- Joins a cylinder's tie rod to the screw of a removable mount, so that the mount comes off while the rod stays tight.
- Datum: the nut's seat in the end block, a flat floor with a 6.6 mm hole. The surrounding hole is 11.3 mm in diameter and 22.4 mm deep.
- Tie rod: 1/4-28, enters from the datum to 9 mm. The nut is locked to it and tightened from the rear to 7 N m, giving 5.5 kN.
- Mount: an 11.3 mm counterbore whose floor must rest at 24.7 mm. The nut locates the mount and is its only seat.
- Mount screw: 1/4-28, from the rear to 12.1 mm from the datum, 7.5 kN.
- No spanner can reach round the nut.
- 4,000 needed each year, for indoor use.

With no room for a spanner outside, the drive has to be internal. The nut is turned from 11SMnPb30, tapped through, and broached with a socket for a 7 mm hex key, 3.5 mm deep. A 7.1 mm pilot, 4.5 mm deep, gives the broach chip room. The steel cuts freely, which suits the deep tapping, and blackening protects it.

The 11.1 mm outside leaves 0.1 mm of clearance a side in both holes and 1.5 mm of wall at the socket's corners. The rear end still offers about 43 mm² round the hexagon, so the screw's 7.5 kN presses at about 170 MPa.

Below the socket the screw engages about 7.6 mm of thread, 1.2 times its diameter.

Length is 24.7 mm, held to ±0.05 mm, because it sets where the mount sits.

The model, in CadQuery:

```python
"""Sleeve nut. Tapped through: the tie rod enters at z = 0, the clevis screw through the socket."""

import math
import cadquery as cq

IN = 25.4
TIE_THREAD_D = 1 / 4 * IN  # 1/4-28 UNF
DRILL_POINT = 118
CAP_L = 1 * IN
SLEEVE_FLOOR = 3
SLEEVE_D, SLEEVE_EDGE = 11.1, 0.3
SLEEVE_PROUD = 2.3  # enters the clevis, locates it and bears on it, so that its screws don't pull on the tie rods
SLEEVE_L = CAP_L - SLEEVE_FLOOR + SLEEVE_PROUD
SLEEVE_KEY, SLEEVE_SOCKET = 7.05, 3.5  # for a 7 mm hex key
SLEEVE_PILOT_D, SLEEVE_PILOT_DEPTH = 7.1, 4.5  # chip room under the socket


def tan(degrees):
    return math.tan(math.radians(degrees))


def point_length(d, angle=DRILL_POINT):
    return d / 2 / tan(angle / 2)


nut = (
    cq.Workplane("XY")
    .circle(SLEEVE_D / 2)
    .extrude(SLEEVE_L)
    .edges("%CIRCLE")
    .chamfer(SLEEVE_EDGE)
    .faces(">Z")
    .workplane(origin=(0, 0, SLEEVE_L))
    .hole(TIE_THREAD_D)
    .faces("<Z")
    .edges(cq.selectors.RadiusNthSelector(0))
    .chamfer(SLEEVE_EDGE)
)

floor = SLEEVE_L - SLEEVE_PILOT_DEPTH
pilot = (
    cq.Workplane("XZ")
    .polyline([
        (0, SLEEVE_L),
        (SLEEVE_PILOT_D / 2, SLEEVE_L),
        (SLEEVE_PILOT_D / 2, floor),
        (0, floor - point_length(SLEEVE_PILOT_D)),
    ])
    .close()
    .revolve(360, (0, 0, 0), (0, 1, 0))
)
socket = (
    cq.Workplane("XY", origin=(0, 0, SLEEVE_L))
    .polygon(6, SLEEVE_KEY / math.cos(math.radians(30)))
    .extrude(-SLEEVE_SOCKET)
)

result = nut.cut(pilot).cut(socket)
```
